The top of this white dresser is also the floor of a removable changing tray, and must look whole once the tray has gone. Datum: the centre of the case, at the top's underside. Front and rear rails support it, their inner faces 210 mm from centre. The posts reach 468 mm to each side, the drawer fronts 246.5 mm forward, and the back panel ends 234 mm behind, where steel plates must lie flat across panel, top and tray. Mouldings 13 mm thick are fixed beneath with 3.5 x 25 mm screws: three 206 mm forward, at 0 and 350 mm to each side, and three along each side 422 mm out, at 0 and 160 mm fore and aft. It carries 45 kg. 20,000 a year.

I choose 18 mm MDF because it paints smoothly and comes in sheets large enough for one piece. Taking 441 N at mid-depth on a strip 400 mm wide and 420 mm long, the moment is 46,300 N mm and the stress 2.1 MPa, with about 1.4 mm of sag.

The board is 962 x 486 mm. It overhangs the posts by 13 mm at each side and the drawer fronts by 5.5 mm, and its rear edge is flush with the back panel so that the plates lie flat.

Every hole is made from below. The nine moulding screws reach 12 mm in, their pilots are 13 mm deep, and 5 mm of board remains above them, so the upper face is unbroken.

The front corners have an 18 mm radius, since people brush past them; the rear ones have 5 mm. All edges are rounded to 3 mm, as paint wears through on sharp MDF. It is routed from both faces.

CAD program (CadQuery, mm):

```python
"""Top."""

import cadquery as cq

SIDES = (-1, 1)  # left and right, or front and rear
BOARD, PANEL = 18, 6  # boards and rails; thin panels
EDGE_R = 3
FACE = 228
POST_T = 22
INSIDE = FACE - POST_T
FRAME_X = 417
TOP_HALF, TOP_FRONT, TOP_CORNER, TOP_REAR_CORNER = 481, -252, 18, 5
REAR = FACE + PANEL  # top, back and tray end flush
MOULD_SCREW_X = (-350, 0, 350)
MOULD_SCREW_Y = (-160, 0, 160)
MOULD_SCREWS = {0: [(x, -INSIDE) for x in MOULD_SCREW_X]} | {s: [(s * (FRAME_X + 5), y) for y in MOULD_SCREW_Y] for s in SIDES}
PILOT = 2.5
PILOT_DEEP = 13

top = (
    cq.Workplane("XY")
    .center(0, (TOP_FRONT + REAR) / 2)
    .rect(2 * TOP_HALF, REAR - TOP_FRONT)
    .extrude(BOARD)
    .edges("|Z").edges("<Y").fillet(TOP_CORNER)
    .edges("|Z").edges(">Y").fillet(TOP_REAR_CORNER)
    .faces("|Z").edges().fillet(EDGE_R)
)

pilots = (
    cq.Workplane("XY")
    .pushPoints([p for row in MOULD_SCREWS.values() for p in row])
    .circle(PILOT / 2)
    .extrude(PILOT_DEEP)
)

result = top.cut(pilots)
```
